Air has to enter a spray gun's paint cup as the paint runs out, yet paint mustn't drip out when the gun is tipped. The polypropylene lid has a well in its middle to catch paint; this piece closes the well's top.

- Measured down from the top of the well: 14 mm across for 3 mm, widening to 14.6 mm at 3.5 mm, then narrowing to 13.6 mm at the floor, 10 mm down.
- The well's wall is 16.8 mm across outside at the top.
- A 1.2 mm hole in the floor, 5 mm off centre, leads to the cup.
- Air enters at 150 ml/min.
- The painter pulls the piece out by hand every day to clean it, and pushes it back.
- It is wetted by paint and lacquer thinner.
- Allow for 20,000 a year.

Paint caught in the well should stay there whichever way the gun is tipped. So air enters through a central tube that ends 5 mm down, at half the well's depth and far from its walls. Paint has to fill about half of the well before it reaches the tube.

The tube's hole is 1.2 mm. At 150 ml/min air passes it at 2.2 m/s, which takes only about 10 pascals and doesn't hold back the paint.

A thin skirt, 14.05 mm across, closes the well's top. Its bead, 14.2 mm across at 3.5 mm down, snaps into the widest part of the well. The bead is ramped both ways, so that it comes out by hand. It has to shrink by only 0.2 mm to pass the 14 mm stretch above it, and the skirt is 0.5 to 0.6 mm thick there and 0.3 mm at its end, so the pull is about 40 N. A bead that filled the well's 14.6 mm would have to shrink by 0.6 mm, and on a closed ring 1.2 to 1.4 mm thick that would take some hundreds of newtons, far beyond fingernails. A 20 mm flange overhangs the wall by 1.6 mm for a fingernail. A nail that lifts one edge levers over the far side of the well's rim, 18.4 mm away and 8.4 mm from the middle, so against those 40 N it needs only about 18 N.

It is moulded in HDPE, which flexes at the bead and bears thinner. Walls are about 1 mm, but for the skirt.

The model, in FreeCAD:

```python
"""Vent plug."""

import FreeCAD as App
import Part
from FreeCAD import Vector

PLAY = 0.1
VENT_D = 14
VENT_LAND = 3
VENT_WELL = 10
VENT_HOLE_D = 1.2
VENT_BEAD, VENT_RAMP = 0.1, 0.5  # the plug's bead, ramped both ways


def turned(corners):
    """A half section of (radius, z) corners, revolved about Z."""
    points = [Vector(x, 0, z) for x, z in corners]
    section = Part.Face(Part.makePolygon(points + points[:1]))
    return section.revolve(Vector(0, 0, 0), Vector(0, 0, 1), 360)


r, hole, end, wall = (VENT_D + PLAY / 2) / 2, VENT_HOLE_D / 2, -VENT_WELL / 2, 1.1
skirt = 0.5  # thin, so that the bead comes out by hand

result = turned([(hole, end), (hole + wall - 0.1, end), (hole + wall, 0), (r - skirt - 0.1, 0), (r - skirt, end), (r - 0.2, end),
               (VENT_D / 2 + VENT_BEAD, -VENT_LAND - VENT_RAMP), (r, -VENT_LAND), (r, 0), (r + 3, 0), (r + 3, wall), (hole + 0.1, wall)])
Part.show(result)
```
